Two cameras ride on this tray, which tilts on a drone from 30° up to straight down. The origin lies under the middle of the tilt axis, y forward; the tray's underside is 26 mm below the axis. The 520 g colour camera has 1/4-20 threads at (−13, −20) and (−13, 4), for screws 6.35 mm long that should stand about 4.35 mm into it, and must slide 4 mm each way along y. Its lens ends at y = 58. The 130 g thermal camera has M3 threads at (57, 12) and (57, 30), and its lens ends at y = 74. An 18 × 22 mm sensor is taped at (−71, 10). Support blocks have M3 threads at x = ±87, y = −1 and 9, between cheeks at x = ±91. A crossbar passes 74 mm behind the axis. Landings reach 3 g. Ten a year.

The camera screws settle the thickness: 6.35 mm less 4.35 mm leaves 2 mm. In 6061-T6 that is also strong enough. At 3 g the cameras press with 19 N over a 174 mm span. Through the slot, 88 mm of width remains, and 19 × 174 / 4 / 59 mm³ = 14 MPa.

All features are flat, so the tray is laser-cut, tumbled and anodised.

It fills the 182 mm between the cheeks. One slot, 6.8 mm wide with 32 mm between its end centres, takes both colour camera screws and gives the 4 mm of slide each way. The thermal camera is light and gets plain holes.

A rear tongue reaches y = −46 under the colour camera. Its corner swings at 53 mm radius, well clear of the crossbar. The front tongue ends at y = 81, 7 mm beyond the longer lens, so a flat surface that the cameras face squarely touches it before the glass.

The part in OpenSCAD (millimetres):

```openscad
// Camera tray. Drawn under the middle of the tilt axis; the slot lets the camera slide to balance.

$fn = 96;

M3_CLEAR = 3.4;
PLATE_T = 2;
CAMERA_TRAVEL = 8;
BLOCK_W = 8;
BLOCK_NARROW = 10;
CRADLE_HALF = 91;
CRADLE_BACK = 26;
CRADLE_FRONT = 40;
CRADLE_BLOCK = [CRADLE_HALF - BLOCK_W / 2, 4];
TONGUE_LEFT = -50;
TONGUE_RIGHT = 40;
TONGUE_BACK = 46;
TONGUE_FRONT = 81;
CAMERA_AT = [-13, -20];
CAMERA_SCREWS = [-20, 4];
TRIPOD_SLOT = 6.8;
THERMAL_AT = [57, 24];
THERMAL_SCREWS = [-12, 6];

// Round holes, to be cut from a sketch.
module holes(points, diameter) {
    for (p = points)
        translate(p) circle(d = diameter);
}

// A face through points whose corners are rounded.
module rounded_outline(points, radius) {
    offset(r = -radius) offset(delta = radius)
        offset(r = radius) offset(delta = -radius)
            polygon(points);
}

TRAY_BLOCK_HOLES = [for (s = [1, -1], y = [1, -1])
    [s * CRADLE_BLOCK[0], CRADLE_BLOCK[1] + y * BLOCK_NARROW / 2]];
THERMAL_HOLES = [for (y = THERMAL_SCREWS) [THERMAL_AT[0], THERMAL_AT[1] + y]];

module outline() {
    rounded_outline([
        [-CRADLE_HALF, -CRADLE_BACK],
        [TONGUE_LEFT, -CRADLE_BACK],
        [TONGUE_LEFT, -TONGUE_BACK],
        [TONGUE_RIGHT, -TONGUE_BACK],
        [TONGUE_RIGHT, -CRADLE_BACK],
        [CRADLE_HALF, -CRADLE_BACK],
        [CRADLE_HALF, CRADLE_FRONT],
        [TONGUE_RIGHT, CRADLE_FRONT],
        [TONGUE_RIGHT, TONGUE_FRONT],
        [TONGUE_LEFT + 30, TONGUE_FRONT],
        [TONGUE_LEFT - 4, CRADLE_FRONT + 14],
        [TONGUE_LEFT - 4, CRADLE_FRONT],
        [-CRADLE_HALF, CRADLE_FRONT]
    ], 2);
}

module camera_slot() {
    hull()
        for (y = [CAMERA_SCREWS[0] - CAMERA_TRAVEL / 2, CAMERA_SCREWS[1] + CAMERA_TRAVEL / 2])
            translate([CAMERA_AT[0], y]) circle(d = TRIPOD_SLOT);
}

linear_extrude(PLATE_T)
    difference() {
        outline();
        holes(concat(TRAY_BLOCK_HOLES, THERMAL_HOLES), M3_CLEAR);
        camera_slot();
    }
```
